We lift the empty vehicle, 2.7 t, by four swivel rings on its flanks, and must assume that two of them carry it all: 13.2 kN each, pulling upward 53 mm outside the side plate. I need the anchor behind each ring.

Take the main beam's outer face as datum. The side plate's inner face lies parallel to it at 37.3 mm; the plate is 12.7 mm thick and has a 25 mm hole on the anchor's axis. The ring has an M24 stud, 38 mm long under its seat, which bears on the outside of the plate. The beam's face is flat for 50 mm of its height, and the axis lies 5.3 mm below the middle of that flat. The anchor joins the beam for good. Outdoors, painted; 80 a year.

The anchor fills the 37.3 mm between beam and plate, so tightening the ring clamps the plate instead of bending it. I turn it from S355 bar, which welds to the beam without fuss, and tap it after welding so that heat can't spoil the thread.

The stud enters by 38 − 12.7 = 25.3 mm, slightly more than its diameter. For the outside I ignore any help from the plate: 13.2 kN × 103 mm gives 1.36 kN·m at the beam. A 48 mm boss with a 24 mm bore then sees 134 MPa; at 40 mm it would be about 250, too much for a lifting point. At 48 mm the lower edge runs 4 mm past the beam's flat, where the weld has to bridge a gap of about 0.6 mm. Both ends have a 0.5 mm chamfer.

The model, in build123d:

```python
"""Lifting boss. Tapped M24, between main beam and side plate."""

from build123d import *

T13 = 12.7
HALF_W = 750
SKIN = T13
BEAM_X = 660
BEAM_W = 80
BEAM_OUT = BEAM_X + BEAM_W / 2


def outline(*points, mode=Mode.ADD):
    """A polygon in the open sketch, whichever way round its points are listed."""
    area = sum(a[0] * b[1] - b[0] * a[1] for a, b in zip(points, points[1:] + points[:1]))
    Polygon(*(points if area > 0 else points[::-1]), align=None, mode=mode)


def turned(*profile):
    """A piece turned about z, from its (radius, z) profile."""
    with BuildPart() as part:
        with BuildSketch(Plane.XZ):
            outline(*profile)
        revolve(axis=Axis.Z)
    return part.part


LIFTING_BOSS = HALF_W - SKIN - BEAM_OUT

result = turned((12, 0), (23.5, 0), (24, 0.5), (24, LIFTING_BOSS - 0.5), (23.5, LIFTING_BOSS), (12, LIFTING_BOSS))
```
